Before a tray sealer cuts its film, this part presses the film down all round the tray. Origin: tray centre, on the pressing face, z up (mm).

1. It presses on a soft seal, 7 wide, centred 10 outside the edge of a 227 x 178 tray with corner radius 24.
2. A knife passes inside it, with its outer face 3.5 outside the tray's edge.
3. It hangs on four M4 screws from above at (±129, ±108), each through an 11.5 sleeve that stands on its back. The screws reach 6 into it.
4. Round each sleeve a 15 mm spring pushes down with 24 N. The front two sleeves may add 20 N each.
5. An M4 earth screw goes into the back at (45, 107).
6. Room: 300 x 260.
7. Film must not stick, although a 185 °C plate is close by.
8. 400 a year.

The force is small, so the frame must be stiff enough to spread it. I cut it from 10 mm 6061-T6 plate. The long sides are 24 mm wide. Under a line load of 0.17 N/mm they bow by 5 x 0.17 x 258⁴ / (384 x 69,000 x 2,000) = 0.07 mm between the screws, which the soft seal takes up.

The inner edge lies 6 mm outside the tray's edge. That leaves the knife 2.5 mm and still covers the whole seal, which begins at 6.5 mm. Outside, the frame is 280 x 238 mm, so each 15 mm spring stands fully on metal.

The pressing face stays unbroken, because a hole would mark the film and collect dirt. The five M4 threads are therefore blind, tapped 7.5 mm deep from the back, with about 0.8 mm left under the drill point. A baked PTFE coat keeps warm film from sticking, and the face's edges are broken by 0.3 mm.

CAD program (CadQuery, mm):

```python
"""Clamp frame."""

from math import radians, tan
import cadquery as cq

TRAY_W = 227
TRAY_D = 178
TRAY_R = 24
FRAME_W, FRAME_D, HEAD_T, EDGE_BREAK = 280, 238, 10, 0.3
FRAME_EDGE = 6
FRAME_GUIDES = [(x, y) for y in (108, -108) for x in (-129, 129)]
FRAME_EARTH_AT = (45, 107)
PITCH = {3: 0.5, 4: 0.7, 6: 1, 8: 1.25}
BLIND = {3: (6.3, 7.2), 4: (7.5, 8.6)}


def outline(out, height):
    """The tray's edge, moved so far outward, as a block of the given height."""
    return (
        cq.Workplane("XY")
        .rect(TRAY_W + 2 * out, TRAY_D + 2 * out)
        .extrude(height)
        .edges("|Z")
        .fillet(TRAY_R + out)
    )


def blind_thread(d):
    """What drill and tap take out under z = 0."""
    (tapped, drilled), core = BLIND[d], (d - PITCH[d]) / 2
    return turned((0, 0), (d / 2, 0), (d / 2, -tapped), (core, -tapped), (core, -drilled), (0, -drilled - core * tan(radians(20))))


def turned(*profile):
    return cq.Workplane("XZ").polyline(profile).close().revolve(360, (0, 0), (0, 1))


frame = (
    cq.Workplane("XY")
    .rect(FRAME_W, FRAME_D)
    .extrude(HEAD_T)
    .cut(outline(FRAME_EDGE, HEAD_T))
    .faces("<Z")
    .edges()
    .chamfer(EDGE_BREAK)
)
for x, y in FRAME_GUIDES + [FRAME_EARTH_AT]:
    frame = frame.cut(blind_thread(4).translate((x, y, HEAD_T)))

result = frame
```
